- Holds a zoom microscope upright in front of a vertical plate.
- Datum: the plate's face, on the centre line, level with the lower end of the zoom's square block; y forward, z up.
- Zoom block: 46 wide, z 0 to 39, rear face at y 26, with square sides. Two M4 threads, 10 deep, at x ±14, z 13.
- Above z 39 the zoom's motor housing reaches back to y 10.
- Plate: holes for M4 screws from behind at x ±18, z 25 and 47; holes for 3 mm dowels at x ±18, z 36.
- Worst load: the objective lands on a sample and lifts with 89 N on the optical axis, y 44.
- The zoom must come back upright after it has been taken off.
- Clean lab, 40 pieces a year.

Two screws in one row can't set the zoom upright: with clearance holes it could lean by about a degree. So the mount has a lip, 3 mm high, along one side of its seat. The zoom's square side is pushed against its full 39 mm before the screws are tightened.

The body is 50 mm wide and 26 mm deep. Above the block it thins to 8 mm and passes 2 mm behind the motor housing. That upper tongue carries the second pair of plate screws.

A landing gives 89 × 44 = 3.9 N m, which pulls about 64 N on each lower M4 screw. The zoom's screws sit in deep counterbores with 8 mm under their heads, so M4 × 16 reaches 8 mm into the zoom.

It is milled from 6061 in two settings: seat and lip from the front, all holes from the back. Two pressed dowels repeat its place on the plate.

The model, in CadQuery:

```python
"""Zoom mount. Its origin is the brief's datum, but y runs backward here: the zoom lies toward -y."""

import cadquery as cq

PITCH = {2: 0.4, 2.5: 0.45, 3: 0.5, 4: 0.7, 5: 0.8, 6: 1, 8: 1.25}
TAP_DRILL = {2: 1.6, 2.5: 2.05, 3: 2.5, 4: 3.3, 5: 4.2, 6: 5, 8: 6.8}
CLEARANCE = {2: 2.4, 2.5: 2.9, 3: 3.4, 4: 4.5, 5: 5.5, 6: 6.6, 8: 9}
COUNTERBORE = {2: 4.4, 2.5: 5.2, 3: 6.2, 4: 8, 5: 10, 6: 11, 8: 14}
LEAD_IN = 0.3
TIGHT = 0.02
DOWEL = (3, 10)  # locating pins: half is pressed into one piece, and half slips into the other
CARRIAGE = dict(face=54)
SCOPE_PLATE = dict(t=10)
ZOOM = dict(block=(46, (-26, 18), (213, 252)))
MOUNT = dict(width=50, back=(8, 267), zoom_screws=(28, 226), plate_screws=(36, (238, 260)), dowels=249, lip=3)


def pair(spacing, z):
    """Two points on the back face, level with each other."""
    return [(-spacing / 2, z), (spacing / 2, z)]


SCOPE_FACE = CARRIAGE["face"] - SCOPE_PLATE["t"]

zoom_width, (_, zoom_back), (low, high) = ZOOM["block"]
depth = SCOPE_FACE - zoom_back
width = MOUNT["width"]
back_t, back_top = MOUNT["back"]
screw_spacing, (low_screws, high_screws) = MOUNT["plate_screws"]
zoom_spacing, zoom_screws = MOUNT["zoom_screws"]
dowel_d = DOWEL[0] - TIGHT
dowel_depth = DOWEL[1] / 2

mount = (
    cq.Workplane("YZ")
    .polyline([
        (0, 0),
        (0, back_top - low),
        (-back_t, back_top - low),
        (-back_t, high - low),
        (-depth, high - low),
        (-depth, 0),
    ])
    .close()
    .extrude(width / 2, both=True)
)

# the zoom lies against this lip, which sets it upright
lip = (
    cq.Workplane("XY")
    .box((width - zoom_width) / 2, MOUNT["lip"], high - low, centered=False)
    .translate((zoom_width / 2, -depth - MOUNT["lip"], 0))
)
mount = mount.union(lip)

mount = (
    mount.faces(">Y").workplane(origin=(0, 0, 0))
    # pressed dowels: a hole of H7 with its lead-in, and the drill's run-out under it
    .pushPoints(pair(screw_spacing, MOUNT["dowels"] - low))
    .cskHole(dowel_d, dowel_d + 2 * LEAD_IN, 90, dowel_depth)
    .pushPoints(pair(screw_spacing, MOUNT["dowels"] - low))
    .hole(round(dowel_d) - 0.15, dowel_depth + 0.8)
    # zoom screws
    .pushPoints(pair(zoom_spacing, zoom_screws - low))
    .cboreHole(CLEARANCE[4], COUNTERBORE[4], depth - 8)
    # plate screws: a blind thread has the tap drill's run-out under it
    .pushPoints(pair(screw_spacing, low_screws - low))
    .hole(4, 10)
    .pushPoints(pair(screw_spacing, low_screws - low))
    .hole(TAP_DRILL[4], 10 + 2 * PITCH[4])
    .pushPoints(pair(screw_spacing, high_screws - low))
    .hole(4)
)

result = mount
```
